Inside a transformer case, a shelf on each side wall carries half of the core and coils. We build 1,000 shelves a year.

Datum: x = 0 on the wall's inner face, inward positive; y = 0 at its middle; z = 0 on the shelf's top.

- Wall: 2 mm steel, with two M8 bolts at y ±72, z −26.
- Two rubber pads, 40 × 40 mm, lie flat on top, centred at x 28, y ±64. An M8 bolt stands up through each. Each pad brings 165 N.
- Earth connections: M6 bolts at x 28, y ±120, on bare metal. The wall gets its earth through the shelf, and is bare where the shelf bears on it.
- The terminal board's edge is at x 64; keep at least 10 mm away from it.
- The corner posts and the panel screws in them leave 320 mm of length.

The room is dry and the air around the shelf is warm.

The pads need a flat seat and the wall bolts need a flat upright, so the shelf is a plain angle. I make it from 4 mm S235 steel, laser-cut, folded and painted, with the earth points and the upright's back left bare. Paint on the back could cut the wall off from earth.

The outer bend takes the first 8 mm of the top. The 40 mm pad starts where it ends, and 4 mm more makes the flange 52 mm wide. That keeps 12 mm to the terminal board. The upright is 46 mm deep, with 20 mm below the bolt centres. The length of 280 mm leaves 20 mm beyond the centre of each earth hole.

If only a strip as wide as the pad carries the load, the stress at the root is 165 × 24 / (40 × 4²/6) = 37 MPa, far below the steel's 235 MPa yield. Holes are 9 mm for M8 and 6.6 mm for M6.

The model, in CadQuery:

```python
"""Shelf."""

import cadquery as cq

WIDTH = 512
WALL_T = 2
FRAME_T = 4
M6_HOLE = 6.6
M8_HOLE = 9
SHELF_BOLT_Y, SHELF_BOLT_Z = 72, 172
SHELF_L, SHELF_W, SHELF_H, SHELF_Z, EARTH_Y = 280, 52, 46, 198, 120
PAD_X = 226
TIE_Y = 64

pad_x = WIDTH / 2 - WALL_T - PAD_X
shelf = (
    cq.Workplane("XZ")
    .polyline([
        (SHELF_W, 0),
        (0, 0),
        (0, -SHELF_H),
        (FRAME_T, -SHELF_H),
        (FRAME_T, -FRAME_T),
        (SHELF_W, -FRAME_T),
    ])
    .close()
    .extrude(SHELF_L / 2, both=True)
    .edges("|Y")
    .edges(cq.selectors.NearestToPointSelector((FRAME_T, 0, -FRAME_T)))
    .fillet(FRAME_T)
    .edges("|Y")
    .edges(cq.selectors.NearestToPointSelector((0, 0, 0)))
    .fillet(2 * FRAME_T)
)

for y, d in ((TIE_Y, M8_HOLE), (EARTH_Y, M6_HOLE)):
    shelf = shelf.cut(
        cq.Workplane("XY")
        .pushPoints([(pad_x, -y), (pad_x, y)])
        .circle(d / 2)
        .extrude(-FRAME_T)
    )

bolt_z = SHELF_BOLT_Z - SHELF_Z
shelf = shelf.cut(
    cq.Workplane("YZ")
    .pushPoints([(-SHELF_BOLT_Y, bolt_z), (SHELF_BOLT_Y, bolt_z)])
    .circle(M8_HOLE / 2)
    .extrude(FRAME_T)
)

result = shelf
```
